This bar backs the upright face that guides pallets into a tester, and ties that face to two support arms. Measured from the face's lane side at mid-length, the 4.76 mm thick face runs straight for 575 mm each way, then slants back 60 mm over the next 140 mm; the bar joins its rear along that line with the tops flush, and rests on arms 4.76 mm below the top, whose M8 threads lie 21 mm back and 380 mm to either side. A skewed 25 kg pallet may lean on any point with 125 N, half its weight, in a dusty hall, and 12 bars are needed a year.

The bar must follow a line with two kinks and stay stiff sideways. A folded angle can't turn those corners without its flange being cut, so the top is a separate flat strip, laser-cut from 4.76 mm S235 to the face's outline and stitch-welded behind it. That thickness also fills the step between the arms and the face's top.

The strip reaches 34 mm back from the lane side, which leaves 29.2 mm behind the face. The worst load is 125 N at the tip, 335 mm beyond an arm: 41.9 N m. Through the bolt hole the strip alone sees about 68 MPa, and the face helps.

Two 9 mm holes take the M8 bolts. The strip stops 7 mm short of the face at each end.

The model, in FreeCAD:

```python
"""Infeed guide."""

import math
import FreeCAD as App
import Part
from FreeCAD import Vector

T5 = 4.76
CLEAR = {4: 4.5, 5: 5.5, 6: 6.6, 8: 9, 10: 11, 12: 13.5, 16: 17}
GUIDE_W = 34
FLARE_L = 140
FLARE_W = 60
GUIDE_HOLE, GUIDE_ARM_END = 21, 335
INFEED_GUIDE_L = 1430
SIDES = (-1, 1)


def guide_line(length, flare=1.0):
    kink = length / 2 - FLARE_L
    return [(kink + flare * FLARE_L, -flare * FLARE_W), (kink, 0), (-kink, 0), (-kink - flare * FLARE_L, -flare * FLARE_W)]


length = INFEED_GUIDE_L

line = guide_line(length, 0.95)
end, kink = line[0], line[1]

# The plate's upper edge follows the inner skin of the folded guide face
bend = math.atan2(FLARE_W, FLARE_L)
end_y = end[1] - T5 / math.cos(bend)
kink_x = kink[0] - T5 * math.tan(bend / 2)
points = [Vector(end[0], end_y, 0), Vector(kink_x, -T5, 0), Vector(-kink_x, -T5, 0), Vector(-end[0], end_y, 0)]
points += [Vector(x, y - GUIDE_W, 0) for x, y in reversed(line)]
guide = Part.Face(Part.makePolygon(points + points[:1])).extrude(Vector(0, 0, -T5))

# Inside radius of the bends
corners = [e for e in guide.Edges if e.BoundBox.ZLength > T5 / 2 and abs(e.CenterOfMass.y + T5) < 0.01]
guide = guide.makeFillet(T5, corners)

for s in SIDES:
    point = Vector(s * (length / 2 - GUIDE_ARM_END), -GUIDE_HOLE, -T5 - 1)
    guide = guide.cut(Part.makeCylinder(CLEAR[8] / 2, T5 + 2, point))

result = guide
Part.show(result)
```
